A pool cleaner's valve must turn at 1.4 rpm from a water wheel at 800 rpm. Between them run four intermediate gears, and I want all four identical: 80,000 a year from one tool.

They turn on two fixed 3 mm stainless pins, 19.2 mm apart, two on each pin and alternating in height, each 4.2 mm above the one before. The water wheel brings an 11-tooth pinion, module 0.8, profile shift +0.35, also 19.2 mm from the first gear. The last gear drives a 49-tooth wheel with shift -0.35 at 24 mm centre distance. That wheel's teeth lie between 3.5 and 8.7 mm above the last gear's lower face.

If the valve jams, the 49-tooth wheel sees 1.3 N m. Everything runs in pool water without grease, for 1,350 hours.

The whole ratio is 800/1.4, about 570. The last mesh gives 49/11 = 4.45, which leaves 128 for four equal meshes, or 3.36 each. With 48 teeth in 19.2 mm at module 0.8, that is 37 on 11.

Each gear is 8.4 mm high, two levels, so the next one on the same pin stands on it and needs no spacer. The wheel's face is 2.6 mm wide and lifted 0.3 mm off the hub's end, so that only the 7 mm hub rubs. The pinion fills the rest of the height.

The last pinion has the hardest work: 1.3 N m at 19.6 mm is 66 N, over 4.9 mm of tooth. I estimate 47 MPa at the root, which acetal stands for a rare jam if the root is rounded. The 47 MPa leaves out the notch, and in sharp corners between flank and root circle acetal starts to crack. So the roots of pinion and wheel have a 0.2 mm radius, which just fits in the 0.2 mm under the mating tips. A shift of +0.35 avoids undercut on 11 teeth, and -0.35 on the wheel keeps the centre distance.

Acetal runs wet on the pin with 0.2 mm of play. The wheel's web is sunk to 1.6 mm, and the gate sits in it, clear of all running faces.

CAD program (CadQuery, mm):

```python
"""Compound gear."""

import math
import cadquery as cq

FIT = 0.2
MODULE = 0.8
PINION_TEETH = 11
WHEEL_TEETH = 37
PRESSURE_ANGLE, SHIFT, BACKLASH = 20, 0.35, 0.15
TOOTH_ROUND = 0.2  # at the roots, within the clearance under the mating tips
LEVEL = 4.2
FACE = 2.6
WHEEL_LIFT = 0.3
GEAR_WEB = 1.6
HUB_D = 7
PIN_D = 3


def turned(profile):
    """A solid of revolution from (radius, place along the axis) points, about Z."""
    return cq.Workplane("XZ").polyline(profile).close().revolve(360, (0, 0, 0), (0, 1, 0))


def gear_outline(teeth, shift, z):
    """An involute spur gear's outline at height z, with a tooth on +x."""
    pitch, alpha = MODULE * teeth / 2, math.radians(PRESSURE_ANGLE)
    base, tip, root = pitch * math.cos(alpha), pitch + MODULE * (1 + shift), pitch - MODULE * (1.25 - shift)
    thickness = MODULE * (math.pi / 2 + 2 * shift * math.tan(alpha)) - BACKLASH / 2
    involute = lambda angle: math.tan(angle) - angle
    half = lambda r: math.degrees(thickness / (2 * pitch) + involute(alpha) - involute(math.acos(min(base / r, 1))))
    # Below the base circle the flank is radial, and at its foot it runs into the root's rounding
    foot, lean = math.sqrt(root * (root + 2 * TOOTH_ROUND)), math.degrees(math.acos(base / tip))
    side, start = half(foot), half(foot) + math.degrees(math.asin(TOOTH_ROUND / (root + TOOTH_ROUND)))
    radii = [foot + (tip - foot) * k / 5 for k in range(6)]

    def at(r, angle):
        return (r * math.cos(math.radians(angle)), r * math.sin(math.radians(angle)))

    outline = cq.Workplane("XY", origin=(0, 0, z)).moveTo(*at(foot, -side))
    for k in range(teeth):
        turn = 360 * k / teeth
        outline = (
            outline
            .spline([at(r, turn - half(r)) for r in radii[1:]],
                    tangents=[at(1, turn - side), at(1, turn + lean - half(tip))], includeCurrent=True)
            .threePointArc(at(tip, turn), at(tip, turn + half(tip)))
            .spline([at(r, turn + half(r)) for r in radii[-2::-1]],
                    tangents=[at(-1, turn + half(tip) - lean), at(-1, turn + side)], includeCurrent=True)
            .tangentArcPoint(at(root, turn + start), relative=False)
            .threePointArc(at(root, turn + 180 / teeth), at(root, turn + 360 / teeth - start))
            .tangentArcPoint(at(foot, turn + 360 / teeth - side), relative=False)
        )
    return outline.close()


def wheel(teeth, z, width, hub_d):
    """A toothed rim that stands on z, with a thinner web in its middle."""
    rim = MODULE * teeth / 2 - 4 * MODULE
    disc = gear_outline(teeth, -SHIFT, z).extrude(width)
    for way in (-1, 1):
        face, floor = z + (width + way * width) / 2, z + (width + way * GEAR_WEB) / 2
        disc = disc.cut(turned([(hub_d / 2 + 0.3, face), (rim, face), (rim - 0.5, floor), (hub_d / 2 + 0.8, floor)]))
    return disc


top, middle = 2 * LEVEL, WHEEL_LIFT + FACE / 2
result = (
    wheel(WHEEL_TEETH, WHEEL_LIFT, FACE, MODULE * (PINION_TEETH + 3))
    .union(gear_outline(PINION_TEETH, SHIFT, middle).extrude(top - middle))
    .union(cq.Workplane("XY").circle(HUB_D / 2).extrude(middle))
    .cut(cq.Workplane("XY").circle((PIN_D + FIT) / 2).extrude(top))
)
```
